A crawler's travel drive hangs on a vertical plate, 40 mm thick, 263 mm high at its root and 313 mm where the drive's flange begins, that is welded square to the rear face of the track frame's tail plate. The sprocket pulls forward with up to 105 kN, 105 mm outside the drive plate's outer face, and so bends this joint. Design the stiffener for the corner on that outer face; two are fitted to each joint, 240 a year. A weld fillet of 14 mm runs down the corner. Measured from the corner, the drive's fixed flange comes to within 100 mm of the tail plate, and the turning hub starts 65 mm outward and comes to within 67 mm of the tail plate. The sprocket turns 87 mm outward.

The pull closes the corner, so the stiffener works in compression and a flat triangle is enough. It is laser cut from 15 mm S355.

Without it, the drive plate's root sees 105,000 × 125 / 70,100 in bending plus 10 MPa direct, 197 MPa in all. A pair reaching 75 mm outward, 12 mm short of the sprocket, deepens the joint from 40 to 115 mm. The root then sees about 130 MPa. The highest stress, about 170 MPa, moves beyond the gussets' tips, where the bare plate is 303 mm high.

The leg along the drive plate is 80 mm, which stays 20 mm short of the drive's flange. The long edge slopes, so that at 65 mm outward, where the hub begins to turn, the gusset is only 26 mm long. The inner corner is cut off by 15 mm to pass over the 14 mm fillet. Both tips end in blunt 15 mm edges, which the weld can run round without burning them away.

The part in OpenSCAD (millimetres):

```openscad
// Gusset.

$fn = 96;

GUSSET_L = 80;
GUSSET_W = 75;
GUSSET_T = 15;

module outline() {
    polygon([
        [0, 15],
        [15, 0],
        [GUSSET_L, 0],
        [GUSSET_L, 15],
        [15, GUSSET_W],
        [0, GUSSET_W]
    ]);
}

linear_extrude(height = GUSSET_T, center = true)
    outline();
```
